On a rover's camera mast, a turntable sits in the inner ring of a 45 × 58 × 7 mm ball bearing, and this piece clamps that ring from below. It turns with the mast. Diameters are about the pan axis: the turntable has a 24 mm boss that passes down through this piece, and four M3 threads on a 33 mm circle that face down. The inner ring reaches from 45 to 49.5 mm, and the fixed outer ring starts at 50 mm. A fixed ring with a 55 mm bore lies at the same level. The turntable's spigot ends 0.2 mm above the bearing's lower face, so the clamp closes on the ring first. A hand on the camera can rock the mast with 6 N m. Expect dust; 20 a year.

Only the inner ring may be touched, so the outside diameter is set at 48.5 mm. That gives a 1.75 mm wide land on the ring and keeps 0.75 mm from the outer ring.

The 24.3 mm bore centres the disc on the turntable's boss with 0.15 mm all round, which is closer than the 3.4 mm screw holes would do it. Those four holes lie on the 33 mm circle.

It is flat, so I cut it by laser from 1.9 mm 5052-H32 and anodise it. The sheet has to bridge from the screws to the ring. Rocking with 6 N m puts about 6,000 / 47 = 128 N on one side of the land, 7 mm outside the screw. Over some 22 mm of sheet, less the screw hole, that bends it with 128 × 7 / 11.2 = 80 MPa, against a yield of about 190.

The part in CadQuery (millimetres):

```python
"""Pan disc. Centred on the turntable's boss, it clamps the bearing's inner ring from below."""

import cadquery as cq

SHEET = 1.9
M3_CLEAR = 3.4
INNER_LAND_D = 48.5
TABLE_BOSS_D = 24
DISC_PCD = 33

disc = (
    cq.Workplane("XY")
    .circle(INNER_LAND_D / 2)
    .circle(TABLE_BOSS_D / 2 + 0.15)
    .polarArray(DISC_PCD / 2, 0, 360, 4)
    .circle(M3_CLEAR / 2)
    .extrude(SHEET)
)

result = disc
```
